The electrics cabinet of a remote-controlled mower has a sloping back, closed by a hood. Hood and cabinet need a firm edge to be screwed to along the bottom. Datum: the axis of a 34 mm steel cross tube; x runs up the slope, y along the tube from its middle, z square outward.

- The tube carries the part. It is free over 446 mm between the frame's legs.
- The cabinet's 3 mm flange, with the 1.5 mm hood on it, lies on the part's outer face at z = 5.25.
- Three M6 screws come from outside at x = 42, y = -160, 0 and 160.
- Nobody can hold a nut behind it once the cabinet is in.
- Somebody may haul on the hood with 500 N.
- It lives outdoors, in rain and wet cuttings.
- 300 a year.

The screws can only be reached from outside, so the part itself must hold the threads. That sets the thickness: 6 mm of S235 gives M6 six full turns.

The rest is a flat strip, laser-cut, then drilled and tapped. It begins 17 mm from the tube's axis, where it meets the tube's surface for welding, and ends 12 mm beyond the screws. At 370 mm long it leaves 25 mm outside the end screws, and stops 38 mm short of each leg, so there is room to weld.

Strength is no issue. A haul on one corner of the hood puts all 500 N on one end screw, 25 mm from the tube, and about 50 mm of the strip's length bears it: 500 × 25 / (50 × 6²/6) = 42 N/mm², where S235 yields at 235. It is powder coated together with the frame, with the threads plugged.

The model, in build123d:

```python
"""Hood tab. Stands on the rear cross tube, x up the legs. Here z = 0 is its inner face, which lies 0.75 inward of the tube's axis."""

import math
from build123d import *

TUBE = 34
TAB_T = 6
HOOD_LOW = 42
HOOD_YS = (-160, 0, 160)


def rounded(points, radii, close):
    """Edges through points, each corner rounded by its radius, or chamfered if that is negative."""
    points, runs = [Vector(p) for p in points], []
    for k, (p, r) in enumerate(zip(points, radii)):
        if not r or not close and k in (0, len(points) - 1):
            runs.append([p])
            continue
        a, b = (points[k - 1] - p).normalized(), (points[(k + 1) % len(points)] - p).normalized()
        half = math.radians(a.get_angle(b)) / 2
        reach = -r if r < 0 else r / math.tan(half)
        crown = [p + (a + b).normalized() * (r / math.sin(half) - r)] if r > 0 else []
        runs.append([p + a * reach, *crown, p + b * reach])
    edges = []
    for k, run in enumerate(runs):
        if len(run) > 1:
            edges.append(Edge.make_three_point_arc(*run) if len(run) == 3 else Edge.make_line(*run))
        after = runs[(k + 1) % len(runs)][0]
        if (close or k < len(runs) - 1) and (after - run[-1]).length > 1e-6:
            edges.append(Edge.make_line(run[-1], after))
    return edges


def outline(*corners):
    """A face with corners (x, y) or (x, y, radius)."""
    face = Face(Wire(rounded([c[:2] for c in corners], [c[2] if len(c) > 2 else 0 for c in corners], True)))
    return face if face.normal_at().Z > 0 else -face


def mirrored(*half):
    """The corners of an outline that is symmetric about x, from those on one side."""
    return [*half, *[(c[0], -c[1], *c[2:]) for c in half[::-1]]]


def holes(diameter, places):
    """Round holes in the open sketch."""
    with Locations(*places):
        Circle(diameter / 2, mode=Mode.SUBTRACT)


with BuildPart() as tab:
    with BuildSketch():
        add(outline(*mirrored((TUBE / 2, 185), (HOOD_LOW + 12, 185, 5))))
        holes(6, [(HOOD_LOW, y) for y in HOOD_YS])
    extrude(amount=TAB_T)

result = tab.part
```
